In a 12 kV disconnector this part passes 1000 A, and 20 kA for 1 s, from a flat terminal to a pair of swinging blades, and is their hinge. Datum: the fixing screw's axis at the insulator's top face; y away from the insulator, z toward the closed blades, x across. The terminal's face is at y 14. An M10 x 40 cap screw with a washer 23 x 2.5 holds terminal and hinge down; its thread in the insulator is 21 deep. The blades' inner faces are 30 apart, and they turn on an M8 bolt along x at y 38, z 12, pressed on by springs of 154 N. Earthed levers swing below z -20, and a link passes between the blades above z 50. The plant makes 1200 a year.

Both side faces are sliding contacts and the foot is a fixed one, so all three must be flat and true. That points to a solid block milled from copper and silver plated, where a bent bracket would leave uneven faces.

The block is 30 wide, to fill the space between the blades. It spans z -15 to 32, clear of levers and link, and ends at y 52, 14 beyond the pivot. The foot is 30 x 30 less an 11 mm hole, about 800 mm²: 1.2 A/mm².

The screw's head is sunk in a 23.5 counterbore whose floor lies at y 22. This leaves 8 mm of copper under the washer and puts about 15 mm of screw into the insulator. The 8.1 pivot hole cuts into the counterbore, but the M8 bolt just passes the screw's head. The screw must therefore go in first, and the pivot bolt then stands in the way of removing it.

The model, in build123d:

```python
"""Line hinge block."""

from build123d import *

T = 2  # depth of a hole where none is given
CLEAR = {4: 4.5, 5: 5.5, 6: 6.6, 8: 9, 10: 11, 12: 13}
POST_H = 130
FRAME_H = 50
POST_TOP = FRAME_H + POST_H
HINGE_END = 15
CONTACT_W = 30
TONGUE_T = 6
BLADE_Y = 218
BLADE_PIVOT = 12
BOLT_HOLE, HINGE_COUNTERBORE, HINGE_SEAT = 8.1, 23.5, BLADE_Y - 16  # the blades turn on M8 bolts
BAR_T = 8
CUT = Mode.SUBTRACT


def at_x(x):
    """Sketch plane for (y, z)."""
    return Plane.YZ.offset(x)


def at_y(y):
    """Sketch plane for (x, z)."""
    return Plane.XZ.offset(-y)


def onward(plane):
    """Features run from their plane along the positive axis."""
    return Vector(*map(abs, plane.z_dir))


def outline(plane, corners):
    """A closed outline through corners (u, v), or (u, v, radius) where they are rounded; a negative radius is a chamfer."""
    with BuildSketch(plane) as sketch:
        Polygon(*[c[:2] for c in corners], align=None)
        for corner in corners:
            if len(corner) == 3:
                (fillet if corner[2] > 0 else chamfer)(sketch.vertices().sort_by_distance((*corner[:2], 0))[0], abs(corner[2]))
    return sketch.sketch


def prism(plane, corners, length, mode=Mode.ADD):
    extrude(outline(plane, corners), length, dir=onward(plane), mode=mode)


def prism_across(corners, half, mode=Mode.ADD):
    """A section in (y, z) from x = -half to half."""
    prism(at_x(-half), corners, 2 * half, mode)


def rounds(plane, spots, d, length, mode=Mode.ADD):
    with BuildSketch(plane) as sketch:
        with Locations(*spots):
            Circle(d / 2)
    extrude(sketch.sketch, length, dir=onward(plane), mode=mode)


def holes(plane, spots, d, depth=T):
    rounds(plane, spots, d, depth, CUT)


MIDDLE = [(0, 0)]
seat_y = TONGUE_T + BAR_T

pivot = BLADE_Y - POST_TOP
with BuildPart() as hinge:
    prism_across([(seat_y, -HINGE_END), (pivot + 14, -HINGE_END, 3), (pivot + 14, 32, 5), (pivot - 14, 32, 5), (seat_y, HINGE_END)], CONTACT_W / 2)
    holes(at_y(0), MIDDLE, CLEAR[10], pivot)
    holes(at_y(HINGE_SEAT - POST_TOP), MIDDLE, HINGE_COUNTERBORE, pivot)
    holes(at_x(-CONTACT_W / 2), [(pivot, BLADE_PIVOT)], BOLT_HOLE, CONTACT_W)

result = hinge.part
```
